On top of a sprayer's column, a hood ties down the end of a hose chain 128 mm wide, and each flank of the hood needs a wall whose inner face is 65 mm from the middle; the hood is 146 mm wide over all. With y backward and z up from the centre of the column's top, the wall meets a front plate at y = −35 up to z = 33, a lid whose underside rises backward from there at 49°, and a 12 mm base plate that ends at y = 36 and has an M5 thread in its flank at y = 0, z = 6. Front plate and lid are aluminium and join the wall for good, the chain pulls with about 60 N as the column moves, and the yearly number is 600.

The wall joins lid and front into one stiff hood and ties them to the base. Since its neighbours are aluminium and the joint is permanent, I use 6061-T6 and weld it. The room from 65 mm to the hood's 73 mm half width gives 8 mm plate, laser-cut, drilled and tumbled. The front edge stands against the front plate. The sloping edge follows the lid for 73 mm, a long seam for a 60 N pull. Along the bottom the wall runs the base plate's full length, 71 mm. One 5.5 mm hole takes the M5 screw, so the welded hood can be lifted off to reach the hoses. The rear edge is stepped, with an 8 mm radius in its inner corner. The chain keeps 1 mm of play on each side.

The part in FreeCAD (millimetres):

```python
"""Hood side, drawn lying flat: x runs backward and y up from the centre of the column's top (the brief's y and z); z runs through the thickness."""

import FreeCAD as App
import Part
from FreeCAD import Vector
from math import cos, radians, sin

CLEAR = {3: 3.4, 4: 4.5, 5: 5.5, 6: 6.6, 8: 9, 10: 11, 12: 13.5, 16: 17.5}


def polar(r, angle):
    return r * cos(radians(angle)), r * sin(radians(angle))


def along(origin, angle, ahead, aside=0):
    """The point that lies so far ahead of origin at that angle, and so far to the left."""
    (a, b), (c, d) = polar(ahead, angle), polar(aside, angle + 90)
    return origin[0] + a + c, origin[1] + b + d


HOOD_SIDE_T = 8
HOOD_T = 12
HOOD_SLOPE = 49
HOOD_CREASE = (-44, 41)
HOOD_REAR = 36
HOOD_HEEL = along(HOOD_CREASE, HOOD_SLOPE, 0, -HOOD_T)

top = along(HOOD_HEEL, HOOD_SLOPE, 73)
points = [(HOOD_HEEL[0], 0), (HOOD_REAR, 0), (HOOD_REAR, 27), (51, 43), (top[0], 62), top, HOOD_HEEL]
outline = Part.makePolygon([Vector(x, y, 0) for x, y in points + points[:1]])
part = Part.Face(outline).extrude(Vector(0, 0, HOOD_SIDE_T))

corner = Vector(top[0], 62, HOOD_SIDE_T / 2)
part = part.makeFillet(8, [e for e in part.Edges if e.CenterOfMass.distanceToPoint(corner) < 0.01])

part = part.cut(Part.makeCylinder(CLEAR[5] / 2, HOOD_SIDE_T, Vector(0, HOOD_T / 2, 0)))

result = part
Part.show(result)
```
